- Lid for the travelling carriage of a toy crane, seen by players through glass. It keeps lint off wheels, drum and gears.
- Datum: midway between the carriage's two rods, at their height; x along the rods, y across, z up.
- It lies on two flanges with their top faces at z 44, each with one M4 thread, at x 0, y ±46.
- Wheels and axle ends below reach y ±61 and z 35; the cord drum reaches z 43.
- The rods are 12 mm thick and must stay free.
- Rubber buffers stop the carriage's frame at x ±70, so the lid may not stand out further.
- The bridge's drive shaft, 12 mm thick, runs along x above the carriage, at y -50, z 68. Its worm wheel reaches down to z 55, and its bearing housings, just beyond the carriage's stops, to z 46. A motor cover ends higher, at z 77.
- 300 a year.

With no load but its own weight, the lid can be thin: 0.8 mm stainless 304, laser-cut and bent, with no paint to chip. Its flat top is 140 mm long, exactly the length that the buffers allow, and clears the drum by 1 mm.

Front and rear edges fold down by 33 mm, to z 11. They hide the upper part of the wheels from players and stop 5 mm above the rods' top. The folds also stiffen a sheet that would otherwise rattle. Over them the lid is 140 mm deep, which leaves 8 mm between each skirt and the axle ends.

The ends are open, since the buffers need the frame's edges bare. Two 4.5 mm holes meet the M4 threads, and the lid comes off with two screws. The drive shaft lies over the front one, 17 mm above the lid, where no straight screwdriver fits; that screw needs a hexagon head, turned from the side with a 7 mm spanner. The shaft also keeps the lid from lifting clear of the wheels, so it slides off along the rods.

The part in CadQuery (millimetres):

```python
"""Top cover. Here z = 0 is the top face of the flanges, z 44 from the brief's datum."""

import cadquery as cq

ROD_Y = 46
CARRIAGE_Y = 70
COVER_T = 0.8
CHASSIS_X = 70
LEG = 32

t = COVER_T
bottom = cq.Workplane("XY", origin=(0, 0, -t - LEG))

# The space under the cover, with the inside radius of the bends
inside = (
    bottom.box(2 * CHASSIS_X, 2 * (CARRIAGE_Y - t), LEG + t, centered=(True, True, False))
    .edges("|X and >Z")
    .fillet(t)
)

cover = (
    bottom.box(2 * CHASSIS_X, 2 * CARRIAGE_Y, LEG + 2 * t, centered=(True, True, False))
    .edges("|X and >Z")
    .fillet(2 * t)
    .cut(inside)
)

# Rounded corners of the flanges
cover = cover.edges("|Y").edges("<Z").fillet(2)

cover = (
    cover.faces(">Z")
    .workplane(origin=(0, 0, 0))
    .pushPoints([(0, s * ROD_Y) for s in (-1, 1)])
    .hole(4.5)
)

result = cover
```
